A drone's satellite antenna with compass has to stand clear above two battery packs. The only way up is the 8 mm lane between them. The support starts in a square socket in the deck, 7.2 wide and 10 deep, and the packs rise 42 above the deck. The antenna's seat has a like socket 10.6 deep, and the support's upper end lies 55 above the deck. An M2 bolt crosses each socket 4.5 from the support's end, and a lead about 1 mm thick must run down inside, past both bolts. Antenna and seat weigh 50 g; at the empty aircraft's full 4.8 g, taken sideways, that is 2.4 N about 65 mm above the deck. A hundred a year are wanted.

The lane settles the outside: 7 mm square leaves 0.5 mm to each pack. The edges are rounded to 0.8, since nothing sharp may stand beside lithium cells. With 10 mm in the deck the length is 65.

The bore is 4.6 × 3, not round. A 2 mm bolt through its middle leaves 1.3 mm on each side, enough for the lead, while the walls that the bolt crosses stay 2 mm thick. Bending at the deck is 2.4 × 65 = 156 N mm on a section modulus of about 50 mm³, about 3 MPa, so PA12 is ample.

It is printed in nylon powder lying flat, so that the layers run along it, and dyed black. The bore is open at both ends to blow the powder out. The bolt holes are 2.3 mm.

The part in CadQuery (millimetres):

```python
"""Mast. Heights count from its lower end, 10 below the deck's top."""

import cadquery as cq

CLEAR = {1.7: 2, 2: 2.3, 2.2: 2.5, 2.5: 2.9, 3: 3.4}
MAST = 7
MAST_LENGTH = 65
MAST_HOLE = 4.5
MAST_BORE = (4.6, 3)

mast = (
    cq.Workplane("XY")
    .rect(MAST, MAST)
    .extrude(MAST_LENGTH)
    .edges("|Z")
    .fillet(0.8)  # nothing sharp beside the packs
)
bore = cq.Workplane("XY").rect(*MAST_BORE).extrude(MAST_LENGTH)
holes = (
    cq.Workplane("XZ")
    .pushPoints([(0, z) for z in (MAST_HOLE, MAST_LENGTH - MAST_HOLE)])
    .circle(CLEAR[2] / 2)
    .extrude(MAST, both=True)
)

result = mast.cut(bore).cut(holes)
```
